Twenty a year, two per robot: the cross-piece in a robot's upper arm that carries the elbow's screw drive. Datum is the elbow axis, x across, y back, z up the arm.

It spans two 4 mm arm plates whose inner faces are at x ±20. At z 85 each has a hole for an M4 screw at y 3 and for 4 mm dowels at y −5.5 and 11.5. The motor, 30 mm across, stands on top with its face at z 89 and its axis at y −11. It has a 17 mm pilot, 3 mm long, and three M3 threads on a 25 mm circle, the first toward the back. It presses down with 750 N, 1400 at the peak. At the top of its travel the nut's collar, 16.6 mm across, rises to z 85. Two guide bushes, 10 mm outside, stand from z 81 upward at x ±12.5, y −27.5; their rods are fixed in the moving head. A rear cover needs two M3 threads at x ±10, y 21.

The motor pushes onto the bar, so its three screws only hold it in place and the bar works as a short beam. An 8 mm plate of 6061 fits between z 81 and 89. Taken as a 40 mm span with 1400 N in the middle, 14 N m on the section left beside the bore gives about 40 MPa.

The blank is laser-cut, and its two ends are milled square because the arm plates seat on them. The load lies 14 mm in front of the end screws, so two dowels at each end, 17 mm apart, carry the moment. The front ones take about 930 N each.

The 17 mm bore runs right through. The motor's pilot fills the top, and the nut's collar enters from below with 0.2 mm round it. The motor's screws are countersunk in the underside.

The bushes' holes are 10.2 mm. The bushes find their place on the rods and are then bonded, which saves boring two holes to match the head exactly.

The part in build123d (millimetres):

```python
"""Guide bar."""

import math
from functools import cache
from build123d import *

UPPER_ARM = 281
PITCH = {2: 0.4, 2.5: 0.45, 3: 0.5, 4: 0.7, 5: 0.8, 6: 1, 8: 1.25}
CLEAR = {2: 2.4, 2.5: 2.9, 3: 3.4, 4: 4.5, 5: 5.5, 6: 6.6, 8: 9}
SINK = 2.24  # a countersunk head, in screw diameters (ISO 10642)
PRESS = 0.02
FLOAT = 0.2  # round what finds its own place and is then bonded there
LEAD_IN = 0.4
DOWEL, DOWEL_IN = 4, 6  # pressed so far into a milled edge; the plate over it slides on
SHELF_Z = -46
YAW_L = 52
ARM_TOP, ARM_TOP_T = UPPER_ARM + SHELF_Z - YAW_L - 3, 8
ARM_X = 20
ARM_SCREW_Y = 3
ARM_DOWELS_Y = (-5.5, 11.5)
BAR_Z, BAR_T, BAR_BACK, COVER_SCREW_X = 81, 8, 21, 10
SPINDLE_Y = -11
SPINDLE_PILOT = 17
SPINDLE_PCD = 25
GUIDE_X = 12.5
GUIDE_Y = -27.5
BUSH_D = 10
X = Vector(1, 0, 0)
Y = Vector(0, 1, 0)
Z = Vector(0, 0, 1)


def polar(count, pcd, start=0):
    return [(pcd / 2 * math.cos(a), pcd / 2 * math.sin(a)) for a in (math.radians(start + 360 * k / count) for k in range(count))]


def at_z(z, points, dx=0, dy=0):
    return [Vector(x + dx, y + dy, z) for x, y in points]


def rod(at, way, d, length):
    return Solid.make_cylinder(d / 2, length, Plane(Vector(at), z_dir=way))


def drill(points, way, d, depth):
    add([rod(p, way, d, depth) for p in points], mode=Mode.SUBTRACT)


def tap(points, way, m, depth):
    """Blind threads, their core holes three pitches deeper."""
    drill(points, way, round(m - PITCH[m], 2), depth + 3 * PITCH[m])
    drill(points, way, m, depth)


def bore(points, way, d, depth):
    """Reamed or bored fits, with a lead-in at the mouth."""
    drill(points, way, d, depth)
    add([Solid.make_cone(d / 2 + LEAD_IN, d / 2, LEAD_IN, Plane(Vector(p), z_dir=way)) for p in points], mode=Mode.SUBTRACT)


def ream(points, way, d, depth):
    """Blind dowel holes, with the drill's point."""
    drill(points, way, d, depth)
    add([Solid.make_cone(d / 2, 0, 0.3 * d, Plane(Vector(p) + way * depth, z_dir=way)) for p in points], mode=Mode.SUBTRACT)


def dowel_holes(points, way, d=DOWEL):
    ream(points, way, d - PRESS, DOWEL_IN + 1)


def countersink(points, way, m, depth):
    drill(points, way, CLEAR[m], depth)
    add([Solid.make_cone(SINK * m / 2, CLEAR[m] / 2, (SINK * m - CLEAR[m]) / 2, Plane(Vector(p), z_dir=way)) for p in points], mode=Mode.SUBTRACT)


def both(v):
    return -v, v


def outline(points):
    """A polygon in the sketch; a third number is the radius of that corner."""
    face = Face(Wire.make_polygon([p[:2] for p in points]))
    for x, y, r in (p for p in points if len(p) > 2):
        face = face.fillet_2d(r, [face.vertices().sort_by_distance((x, y, 0))[0]])
    add(face)


def symmetric(half):
    """A whole outline from its right half."""
    return [*half, *((-p[0], *p[1:]) for p in reversed(half) if p[0])]


ARM_LEVELS = ARM_TOP - ARM_TOP_T / 2, BAR_Z + BAR_T / 2


def dowelled_ends(z):
    """Two dowels carry the moment into each arm plate; the screw between them only clamps."""
    for s in (-1, 1):
        tap([(s * ARM_X, ARM_SCREW_Y, z)], -X * s, 4, 8.5)
        dowel_holes([(s * ARM_X, y, z) for y in ARM_DOWELS_Y], -X * s)


GUIDES, SPINDLE_HOLES = [(x, GUIDE_Y) for x in both(GUIDE_X)], polar(3, SPINDLE_PCD, 90)
SPINDLE_SCREWS = [(x, y + SPINDLE_Y) for x, y in SPINDLE_HOLES]


@cache
def make_guide_bar():
    with BuildPart() as bar:
        with BuildSketch(Plane.XY.offset(BAR_Z)):
            outline(symmetric([(ARM_X, GUIDE_Y - 8, 7), (ARM_X, BAR_BACK - 5), (ARM_X - 5, BAR_BACK)]))
        extrude(amount=BAR_T)
        bore(at_z(BAR_Z + BAR_T, GUIDES), -Z, BUSH_D + FLOAT, BAR_T)
        bore([(0, SPINDLE_Y, BAR_Z + BAR_T)], -Z, SPINDLE_PILOT, BAR_T)
        countersink(at_z(BAR_Z, SPINDLE_SCREWS), Z, 3, BAR_T)
        dowelled_ends(ARM_LEVELS[1])
        tap([(x, BAR_BACK, BAR_Z + BAR_T / 2) for x in both(COVER_SCREW_X)], -Y, 3, 6.5)
    return bar.part


result = make_guide_bar()
```
